Please design the lid that closes a steering servo from below and keeps its circuit board in place. Take the seam with the case above as z = 0, centred on the case.

The case is 39 × 20 mm with 1.2 mm corners. Its recess is eight-sided, 36.6 × 17.6 mm with corners cut 5.6 mm, and 1.3 mm deep. The board lies in it with its underside at z 0.5. The motor's two terminals, 1 mm thick, come through the board at x -8.95, y ±4.5 and reach down to z -0.5. Its corners are cut 6.9 mm, which leaves a free strip about 1.1 mm wide along each cut corner of the recess.

Four 2 mm screws come from below at x ±17.2, y ±7.7, with heads 3.5 mm across and 1.3 mm high. A rubber grommet, 6.4 mm wide, stands on the seam at the +x end. A 0.7 mm nitrile cord must seal the seam against splashes. There is 3.9 mm of room below it. Yearly need: 20,000.

Seal groove, pilots and screw seats all come out of one mould, so this is a PA6-GF30 moulding, 3 mm thick with a 1 mm floor. The floor lies 1.5 mm below the ends of the motor's terminals.

A spigot follows the recess with 0.05 mm of play all round. It rises 0.35 mm above the seam and stops 0.15 mm under the board, which cannot drop out of its recess. That is too short to centre the cover, so four tabs, 4 mm long, rise to 1.1 mm in the corners the board leaves free.

The cord lies round the spigot in a groove 0.53 mm deep, which squeezes it by 24%. The spigot is cut down to the seam over 6.9 mm at the +x end to clear the grommet.

The screw heads sit in corner notches outside the seal, with 2 mm of nylon above most of each, and stand 0.3 mm proud underneath. Their holes are 2.2 mm.

The part in CadQuery (millimetres):

```python
"""Bottom cover, the right way up. The seam with the case lies at z = 3.3 here (LOWER_SEAM), not at z = 0."""

import math
import cadquery as cq

CASE_L = 39
CASE_W = 20
CORNER_R = 1.2
BASE_Z = 0.3
LOWER_SEAM = 3.3
UPPER_SEAM = 23.6
WALL, FLOOR = 1.2, 1
PLAY = 0.05
SCREW_INSET = 2.3
SCREW_X, SCREW_Y = CASE_L / 2 - SCREW_INSET, CASE_W / 2 - SCREW_INSET
ROOM_L, ROOM_W = CASE_L - 2 * WALL, CASE_W - 2 * WALL
ROOM_CUT, ROOM_R = 5.6, 2.3  # the sealed room's corners are cut off, so that the screws pass outside it
EDGE_R = 0.25
DECK_Z = UPPER_SEAM - 1
RIM_T = 1
SEAL_LAND = 0.41
SEAL_DEEP = 0.53
TAB_L, TAB_TOP = 4, 4.4  # the bottom cover's pilots
SCREW_D, SCREW_HEAD_D, SCREW_HEAD_H = 2, 3.5, 1.3
NOTCH_R = SCREW_HEAD_D / 2 + 0.1
SCREW_PLAY = 0.2
MOTOR_L = 18
BOARD_T = 0.8
BOARD_GAP = 0.15
BOARD_TOP = DECK_Z - MOTOR_L
BOARD_Z = BOARD_TOP - BOARD_T
GROMMET_W = 5.2
GROMMET_LIP = 0.6
ON_BASE = (True, True, False)
SCREW_PLACES = [(x, y) for x in (-SCREW_X, SCREW_X) for y in (-SCREW_Y, SCREW_Y)]


def level(z):
    return cq.Workplane("XY", origin=(0, 0, z))


def corner_blocks(reach, height):
    """Four blocks that fill the case's corners as far as reach beyond the screws."""
    side = 2 * (SCREW_INSET + WALL + reach)
    return (
        level(0)
        .rarray(CASE_L + 2 * WALL, CASE_W + 2 * WALL, 2, 2)
        .rect(side, side)
        .extrude(height)
        .edges("|Z")
        .fillet(reach)
    )


def room_plan(inset=WALL):
    """The sealed room's eight-sided outline, as it runs at that distance from the case's outside."""
    x, y = CASE_L / 2 - inset, CASE_W / 2 - inset
    c = ROOM_CUT - (inset - WALL) * (2 - math.sqrt(2))
    points = [(x, y - c), (x - c, y), (c - x, y), (-x, y - c), (-x, c - y), (c - x, -y), (x - c, -y), (x, c - y)]
    return cq.Sketch().polygon(points + points[:1]).vertices().fillet(ROOM_R - (inset - WALL)).reset()


ledge, shelf = LOWER_SEAM - SEAL_DEEP, BOARD_Z - BOARD_GAP
cover = (
    level(BASE_Z)
    .rect(CASE_L, CASE_W)
    .extrude(LOWER_SEAM - BASE_Z)
    .edges("|Z")
    .fillet(CORNER_R)
    .cut(corner_blocks(NOTCH_R, SCREW_HEAD_H))
    .faces("<Z")
    .edges()
    .fillet(EDGE_R)
)

# Groove for the seal, round a spigot that keeps the board in its recess; four tabs of the spigot pilot the cover
cover = cover.cut(level(ledge).placeSketch(room_plan(SEAL_LAND)).extrude(SEAL_DEEP))
tabs = [
    cq.Location(
        cq.Vector(a * (ROOM_L - ROOM_CUT) / 2, b * (ROOM_W - ROOM_CUT) / 2, 0), cq.Vector(0, 0, 1), -45 * a * b
    )
    for a in (1, -1)
    for b in (1, -1)
]
between_tabs = cq.Sketch().rect(CASE_L, CASE_W).push(tabs).rect(TAB_L, 3 * RIM_T, mode="s").reset()
spigot = (
    level(ledge)
    .placeSketch(room_plan(WALL + PLAY))
    .extrude(TAB_TOP - ledge)
    .faces(">Z")
    .edges()
    .chamfer(EDGE_R)
    .cut(level(shelf).placeSketch(between_tabs).extrude(WALL))
    .cut(
        cq.Workplane("XY", origin=(CASE_L / 2, 0, LOWER_SEAM)).box(
            GROMMET_W, GROMMET_W + 2 * GROMMET_LIP + 2 * EDGE_R, WALL, centered=ON_BASE
        )
    )
)
cover = (
    cover.union(spigot)
    .cut(level(BASE_Z + FLOOR).placeSketch(room_plan(WALL + RIM_T)).extrude(TAB_TOP))
    .cut(level(0).pushPoints(SCREW_PLACES).circle((SCREW_D + SCREW_PLAY) / 2).extrude(TAB_TOP))
)

result = cover
```
